A see-through door closes the lower front of a pipetting workstation and swings up out of the way on two friction hinges, which together hold 3.2 N m and must keep it at any angle. Heights count from the deck's top face and widths from the middle: the hinge axis is at 381 mm, the hinges' M4 screws pass at 368.5 mm and x = ±233.5 and ±258.5 mm, the frame's posts stand at ±285 mm, and the grip block at each lower corner, 39 g with its steel strike, takes M3 screws at 13 mm and x = ±250 and ±278 mm. Leads and tubes to accessories must pass under the middle of the shut door, a shelf hangs 475 mm above the axis, cleaning is with 70% ethanol, and 150 are built a year.

Weight matters most, because the hinges must hold the door level. In 4 mm polycarbonate it weighs 1.0 kg with its middle 0.19 m from the axis, so 1.9 N m, and the grip blocks add 0.3. That leaves 1.0 N m of the hinges' 3.2 for wear. A 6 mm sheet would come to 3.1 N m and leave almost nothing. Acrylic would craze in ethanol.

The door is routed from tinted sheet, 568 x 379 mm. It has 1 mm to each post, and ends 1 mm above the level of the deck's top and 1 mm below the hinge axis. Its lower edge swings at 380 mm, so it passes under the shelf.

A notch in the lower edge lets the leads through: 190 mm wide at the bottom, 94 mm at the top and 28 mm high. Its corners are rounded to 5 mm, so that no crack starts there and no lead lies on a sharp point.

All screw holes are 6 mm. The play round the screws lets the fitter line up the two hinges and the grip blocks.

The model, in FreeCAD:

```python
"""Door, drawn flat: x counts from the middle, y is the height above the bench, with the deck's top face at y = 94, and z points to the front."""

import FreeCAD as App
import Part
from FreeCAD import Vector


def grid(xs, ys):
    return [(x, y) for x in xs for y in ys]


def pair(half, middle=0):
    return middle - half, middle + half


BOTTOM = 46
SHEET = 2
PANE = 4
PANE_HOLE = 6
PANE_GAP = 1
POST = 285  # inner edge of the side frames
PANE_EDGE = POST - PANE_GAP
MEMBER_IN = SHEET + 1
SILL = (60, 35)
SILL_Z = BOTTOM + MEMBER_IN
HINGE_X = 246
HINGE_Z = 475
HINGE_HOLE = 12.5
DOOR_NOTCH = (95, 47, 28)
BLOCK_W = 40
BLOCK_H = 24
BLOCK_HOLE = 14
BLOCK_X = PANE_EDGE - BLOCK_W / 2
DECK, DECK_Z = (640, 583, 10), SILL_Z + SILL[1]
DECK_TOP = DECK_Z + DECK[2]


def upright_edges(shape, x_min, x_max):
    return [
        e for e in shape.Edges
        if abs(e.CenterOfMass.z - PANE / 2) < 0.01 and x_min < abs(e.CenterOfMass.x) < x_max
    ]


def make_pane(half, heights, radius, holes, notch):
    low, high = heights
    base, top, rise = notch
    points = [
        (-half, low), (-base, low), (-top, low + rise), (top, low + rise),
        (base, low), (half, low), (half, high), (-half, high),
    ]
    outline = Part.makePolygon([Vector(x, y, 0) for x, y in points + points[:1]])
    pane = Part.Face(outline).extrude(Vector(0, 0, PANE))
    pane = pane.makeFillet(5, upright_edges(pane, 0, base + 1))
    pane = pane.makeFillet(radius, upright_edges(pane, half - 1, half + 1))
    # wide holes let the pane grow
    return pane.cut([Part.makeCylinder(PANE_HOLE / 2, PANE, Vector(x, y, 0)) for x, y in holes])


def hinge_holes(leaf):
    return grid([x for middle in pair(HINGE_X) for x in pair(HINGE_HOLE, middle)], [HINGE_Z + leaf * HINGE_HOLE])


low = DECK_TOP + PANE_GAP
grips = grid([x for middle in pair(BLOCK_X) for x in pair(BLOCK_HOLE, middle)], [low + BLOCK_H / 2])

result = make_pane(PANE_EDGE, (low, HINGE_Z - PANE_GAP), 2, grips + hinge_holes(-1), DOOR_NOTCH)
Part.show(result)
```
